This axle carries a crawler's idler wheel. The wheel turns; the axle stands still in a fork.

From the axle's middle, each way: a ball bearing with a 35 bore sits from 14 to 31, its outer ring fixed in the wheel. A seal for a 35 shaft runs from 37 to 47. The fork arm starts at 50.3 and is 12 thick, with an open slot 25 wide that the axle drops into from the front. The side cover is at 146.

The axle must be clamped to both arms, keep the wheel central, and put no side load on the bearings. It must come out with hand tools, wheel and all. The worst load is 26 kN, when a stone is caught in the track, shared by both bearings. Mud reaches the ends. 200 a year.

Since the inner rings stand still, they can slide on: both seats are ground to 34.99, and the wheel can be built without pressing on the axle. C45 bar, turned from both ends, is strong enough, but too soft under the seals: with mud outside, their lips need about 55 HRC to run on, and plain C45 has less than 20, so grit would wear a groove and let the mud in. Before grinding, the 35 diameter is therefore induction-hardened to 55 HRC from 36 to 48 at each end. That covers the seal's full width and stays clear of the bearing's seat and the thread.

A 43 collar in the middle keeps the axle central. It ends at 13.9, which leaves 0.1 to each bearing, so tightening the ends never squeezes the balls. A small relief beside the collar lets the grinding wheel run out.

The 35 diameter continues to 50, under the seal, and forms a shoulder there. With 0.3 to each arm the axle drops in freely, and the nuts then pull the arms onto the shoulders. The ends are M24, which fits the 25 slot, and reach 99 for a washer and a locking nut.

Each arm takes 13 kN at 56.3, and the bearing's centre is at 22.5. That is 439 N m, or 110 MPa in the relief, where bending is highest.

CAD program (FreeCAD, mm):

```python
"""Idler axle."""

import FreeCAD as App
import Part
from FreeCAD import Vector

CHAMFER = 1
B6207 = (35, 72, 17, 47)
IDLER_SEATS = (B6207[0] - 0.01, B6207[1] - 0.02)  # h6 on the axle, N7 in the hub
RELIEF_W, RELIEF_DEEP = 2, 0.3  # run-out for the grinding wheel
IDLER_COLLAR_D = 43
IDLER_COLLAR = 14
IDLER_SHOULDER = 50
IDLER_END = 99
COLLAR_PLAY = 0.1
M24 = 24


def section(points):
    """Half section (radius, z) of a round piece."""
    corners = [Vector(r, 0, z) for r, z in points]
    return Part.Face(Part.makePolygon(corners + corners[:1]))


def both_ways(half):
    """The whole section of a piece that is the same on both sides of z = 0."""
    return half + [(r, -z) for r, z in reversed(half) if z]


def axle_seat(size, collar_d, collar):
    """From the middle of an axle over its collar onto the bearing's seat."""
    r, c = size / 2, CHAMFER / 2
    return [(collar_d / 2, collar - c), (collar_d / 2 - c, collar), (r - RELIEF_DEEP, collar), (r - RELIEF_DEEP, collar + RELIEF_W), (r, collar + RELIEF_W)]


# Under the seals, from 36 to 48 at each end, the seat's diameter is induction-hardened to 55 HRC before grinding.
seat, step, lead = IDLER_SEATS[0] / 2, IDLER_SHOULDER, 2 * CHAMFER
half = [*axle_seat(IDLER_SEATS[0], IDLER_COLLAR_D, IDLER_COLLAR - COLLAR_PLAY), (seat, step - CHAMFER), (seat - CHAMFER, step), (M24 / 2, step),
        (M24 / 2, IDLER_END - lead), (M24 / 2 - lead, IDLER_END), (0, IDLER_END)]

result = section(both_ways(half)).revolve(Vector(0, 0, 0), Vector(0, 0, 1), 360)
Part.show(result)
```
